Drives one rubber track of a slope mower, forward and back. Axial positions are from the track's middle; the gearmotor is on the inner side.
- Shaft: 25 mm, shoulder 40 mm inward, end 14 mm outward. Round-ended key 8 × 7 × 50, standing 3 mm proud. A washer and an M10 bolt in the shaft's end hold the part against the shoulder.
- Track: 54 mm pitch, pockets 32 mm long, 14 mm wide and 17 mm deep, pitch line 14 mm outside the running face. Guide horns 20 mm tall leave 32 mm between their rows.
- Torque: 85 N m rated, 145 N m peak, in both directions.
- Pull: at least 880 N at rated torque. Within that, the track should run as fast as possible.
- Grit, stones and sudden reversals.
- 600 needed yearly.

Pull decides the number of teeth. Eleven at 54 mm give a pitch radius of 94.5 mm and 85 / 0.0945 = 899 N. Twelve would give only 824 N. The running surface follows at 94.5 − 14 = 80.5 mm.

Ductile iron takes the shocks of stones and reversals, and sand casting forms teeth, rim and three windows at once, with 2 degrees of draft from the middle plane. Only hub faces, bore and keyway are machined.

Teeth are 12 mm wide in the 14 mm pockets and stand 15 mm high. If one tooth carries the whole peak pull of 1,534 N at the pitch line, its root sees 17 MPa. The rim thickens to 18 mm and still passes between the horns.

The hub runs from the shoulder to 2 mm past the shaft's end, so the washer clamps it. The keyway is cut without play because the drive reverses. At peak torque the key bears 11,600 / (42 × 3) = 92 MPa.

CAD program (build123d, mm):

```python
"""Sprocket."""

import math
from build123d import *

SIDES = (-1, 1)  # left, right


def polar(centre, radius, degrees):
    return centre[0] + radius * math.cos(math.radians(degrees)), centre[1] + radius * math.sin(math.radians(degrees))


SPROCKET_R = 80.5
SPROCKET_TIP = 95.5
SPROCKET_W = 18
TEETH = 11
TOOTH_W = 12
SPROCKET_HUB_D = 50
SPROCKET_HUB = (-40, 16)
SHAFT_D = 25
KEY_W = 8
KEYWAY = 3.3
SLIP, KEY_PLAY = 0.02, 0.06  # play of a keyed hub on its shaft, and on its key (D10) where it is driven one way
DRAFT = 2


def outline(*corners):
    """A polygon through (x, y) or (x, y, radius) corners."""
    edges, ends = [], []
    for before, here, after in zip(corners[-1:] + corners[:-1], corners, corners[1:] + corners[:1]):
        at = Vector(*here[:2])
        a, b = (Vector(*before[:2]) - at).normalized(), (Vector(*after[:2]) - at).normalized()
        radius, half = here[2] if len(here) > 2 else 0, math.radians(a.get_angle(b)) / 2
        ends.append((at + a * radius / math.tan(half), at + (a + b).normalized() * radius * (1 / math.sin(half) - 1), at + b * radius / math.tan(half)) if radius else (at, at, at))
    for (start, middle, end), (following, _, _) in zip(ends, ends[1:] + ends[:1]):
        edges += [Edge.make_three_point_arc(start, middle, end)] if (end - start).length > 1e-6 else []
        edges += [Edge.make_line(end, following)] if (following - end).length > 1e-6 else []
    face = Face(Wire(edges))
    return face if face.normal_at().Z > 0 else -face


def turned(*profile):
    """A (radius, z) profile, ready to revolve about z."""
    return Plane.XZ * outline(*profile)


def sprocket_casting(stock=0):
    """The sprocket as cast, parted at z = 0, with stock on the faces of the hub."""
    lean, (low, high), r, web = math.tan(math.radians(DRAFT)), SPROCKET_HUB, SPROCKET_HUB_D / 2, TOOTH_W / 2
    with BuildSketch() as wheel:
        Circle(SPROCKET_R)
        with PolarLocations(0, TEETH):
            add(outline((SPROCKET_R - 4, -14), (SPROCKET_TIP, -7, 3), (SPROCKET_TIP, 7, 3), (SPROCKET_R - 4, 14)))
        with PolarLocations(0, 3, start_angle=45):
            SlotArc(Edge.make_three_point_arc(*(polar((0, 0), 45, a) for a in (-22, 0, 22))), 26, mode=Mode.SUBTRACT)
    with BuildPart() as sprocket:
        for way in SIDES:
            extrude(wheel.sketch, amount=way * web, taper=DRAFT)
            face = way * SPROCKET_W / 2
            revolve(turned((60, 0), (60, way * web), (66, face), (SPROCKET_R - 7, face), (SPROCKET_R - 1, way * web), (SPROCKET_R - 1, 0)))  # rim
            end = (high + stock if way > 0 else low - stock) * way
            revolve(turned((0, 0), (r + 5, 0), (r + 5, way * web), (r, way * web, 3), (r - (end - web) * lean, way * end), (0, way * end)))
    return sprocket.part


def keyed_bore(d, width, deep, play=KEY_PLAY):
    with BuildSketch() as bore:
        Circle(d / 2)
        Rectangle(d / 2 + deep, width + play, align=(Align.MIN, Align.CENTER))
    return bore.sketch


with BuildPart() as sprocket:
    add(sprocket_casting())
    extrude(keyed_bore(SHAFT_D + SLIP, KEY_W, KEYWAY, play=0), amount=-SPROCKET_HUB[0], both=True, mode=Mode.SUBTRACT)  # keyway P9, since the drive reverses

result = sprocket.part
```
